A prosthetic hand tilts back on its wrist to close, and a toothed sector fixed to the wrist base keeps it there. Design that sector.

Datum: the 4 mm wrist axle. Angles run from the fingers' direction toward the palm, hand open.
- It is tied to the base by a 3 mm pin at 17.5 mm radius, 56 degrees, in a central slot 4.9 mm wide that begins 6.2 mm ahead of the axle. Round the axle the base forks into two ears, and the floor between them lies 5.7 mm from the axle, toward the palm.
- Two pawls, each 2.28 mm thick, with a 0.5 mm washer between them, pivot at 26.1 mm radius, 4.4 degrees. Their tips reach in to 21.1 mm radius, at 27 and 24.75 degrees.
- The hand must hold in equal steps, the last at 33 degrees of tilt.
- A 3 mm pin fixed in the hand, at 16.3 mm radius and 24 degrees, must stop the tilt at 0 and 34 degrees.
- Worst load: 18 N m on one pawl. The pawls must still lift out without jamming.
- 150 a year; 100,000 grips.

The load settles the material. 18 N m at 21.5 mm is about 840 N on a tooth face 0.9 mm deep. The pawls overhang the plate a little, so each bears on 2.13 mm of its width: 440 MPa. I use 420 stainless, laser-cut from 4.76 mm plate and hardened through; the two pin holes are ground to size afterwards.

The pawl tips stand 2.25 degrees apart, so a 4.5 degree pitch gives equal steps of 2.25. Eight teeth cover the travel up to 33 degrees. Each rises from 21.1 to 22 mm radius over a 3.3 degree ramp and ends in a short land. The locking face leans 14 degrees from radial. That points the load almost through the pawl's pivot, so the pawl neither jumps out nor wedges.

An arc slot, 3.5 mm wide, takes the stop pin, and its ends carry overload past the teeth. Between slot and tooth roots 3 mm of steel remain. A 9 mm hub surrounds the axle.

The model, in CadQuery:

```python
"""Ratchet sector, seen from the side: -X to the fingers, +Y to the back of the hand. The axle is at WRIST, not at the origin."""

import math
import cadquery as cq

PIN_3 = 3
AXLE = 4
WRIST = (-14.5, 12)
WRIST_RANGE = 34
BASE_BOSS = 3.2
EAR_SLOT_FLOOR = 6.3
BASE_SLOT_END = -20.7
SECTOR_THICK, TOOTH_TIP, TOOTH_ROOT, HUB = 4.76, 22, 21.1, 9
TEETH, TOOTH_PITCH, FIRST_TOOTH = 8, 4.5, 25.5
TOOTH_RAMP, TOOTH_LAND = 3.3, 0.6  # the rest of the pitch leans the locking face 14 degrees, nearly square to the pawl, so that it lifts under load
SECTOR_PIN, STOP_R, STOP_ANGLE = (-24.3, -2.5), 16.3, 24
LAST_TOOTH = FIRST_TOOTH - (TEETH - 1) * TOOTH_PITCH
SECTOR_HOLES = {WRIST: AXLE + 0.04, SECTOR_PIN: PIN_3 + 0.02}


def polar(centre, radius, angle):
    return (centre[0] + radius * math.cos(math.radians(angle)), centre[1] + radius * math.sin(math.radians(angle)))


def on_wrist(radius, angle):
    return polar(WRIST, radius, 180 + angle)


def disc(centre, diameter):
    return cq.Workplane("XY").center(*centre).circle(diameter / 2).extrude(SECTOR_THICK)


teeth = [p for k in range(-1, TEETH - 1) for a in [FIRST_TOOTH - k * TOOTH_PITCH]
         for p in (on_wrist(TOOTH_ROOT, a), on_wrist(TOOTH_TIP, a - TOOTH_RAMP), on_wrist(TOOTH_TIP, a - TOOTH_RAMP - TOOTH_LAND))]
heel = (BASE_SLOT_END - 0.4, EAR_SLOT_FLOOR + 0.4)
outline = [
    *teeth, on_wrist(TOOTH_ROOT, LAST_TOOTH), on_wrist(TOOTH_ROOT + 0.2, LAST_TOOTH - 5), on_wrist(TOOTH_ROOT, LAST_TOOTH - 11), on_wrist(15.5, -24.5),
    polar(WRIST, HUB / 2 - 0.1, 90), polar(WRIST, HUB / 2 - 0.1, 270), heel, (heel[0], SECTOR_PIN[1]), polar(SECTOR_PIN, BASE_BOSS - 0.2, 245),
]
part = (
    cq.Workplane("XY").polyline(outline).close().extrude(SECTOR_THICK)
    .union(disc(WRIST, HUB))
    .union(disc(SECTOR_PIN, 2 * BASE_BOSS + 0.2))
)

# The stop pin runs in this arc, so that overload passes by the pawls
start, middle, end = (STOP_ANGLE - 0.8, STOP_ANGLE - WRIST_RANGE / 2, STOP_ANGLE - WRIST_RANGE + 0.8)
slot_r = (PIN_3 + 0.5) / 2
stop_slot = (
    cq.Workplane("XY")
    .moveTo(*on_wrist(STOP_R + slot_r, start))
    .threePointArc(on_wrist(STOP_R + slot_r, middle), on_wrist(STOP_R + slot_r, end))
    .threePointArc(polar(on_wrist(STOP_R, end), slot_r, end + 90), on_wrist(STOP_R - slot_r, end))
    .threePointArc(on_wrist(STOP_R - slot_r, middle), on_wrist(STOP_R - slot_r, start))
    .threePointArc(polar(on_wrist(STOP_R, start), slot_r, start + 270), on_wrist(STOP_R + slot_r, start))
    .close()
    .extrude(SECTOR_THICK)
)
part = part.cut(stop_slot)

for centre, diameter in SECTOR_HOLES.items():
    part = part.cut(disc(centre, diameter))

result = part
```
